A bottle washer drains into a sheet-metal tub that is folded as a U and open at both ends. This part closes one end.

Measured from the tub's underside, the inner floor is at 1.5 mm and the walls end at 130 mm. The walls' inner faces are 215 mm apart, and the inner corners at the floor have a 1.5 mm radius. The tub is 304 stainless, 1.5 mm thick and 298 mm long. A deck surrounds it between 77 and 80 mm up, with an opening only 298.4 mm long, so nothing may stand out past the tub's end.

Dye solution, washing water and warm air reach it. If the drain blocks, the tub can fill to the brim. It must stay watertight. Eighty a year.

A full tub pushes on the end with 0.5 x 1000 x 9.81 x 0.1285² x 0.215 = 17 N, so strength isn't the issue. Tightness and corrosion are. I use the tub's own 304 at the same 1.5 mm, which lets both sides of the seam melt evenly when it is TIG welded.

The plate fits inside the U, 215 mm wide and 128.5 mm high, with its outer face flush with the tub's end. An outward flange or an overlapping plate would foul the deck opening, which has only 0.2 mm to spare at each end.

The two lower corners are rounded to 1.5 mm to follow the bend, so no gap is left where the weld turns the corner. The top edge is level with the walls. It is a flat laser-cut blank, tumbled to take off the burr, with no folding.

The part in OpenSCAD (millimetres):

```openscad
// Tub end, drawn lying flat: y is the height above the tub's underside, z the thickness.

$fn = 96;

TUB_Y = [56, 274];
TUB_Z = [790, 920];
TUB_T = 1.5;

half = (TUB_Y[1] - TUB_Y[0]) / 2 - TUB_T;
height = TUB_Z[1] - TUB_Z[0];

// Square corners at the top, rounded ones at the bottom
module face() {
    hull() {
        translate([-half, 2 * TUB_T])
            square([2 * half, height - 2 * TUB_T]);
        for (side = [-1, 1])
            translate([side * (half - TUB_T), 2 * TUB_T])
                circle(r = TUB_T);
    }
}

linear_extrude(height = TUB_T)
    face();
```
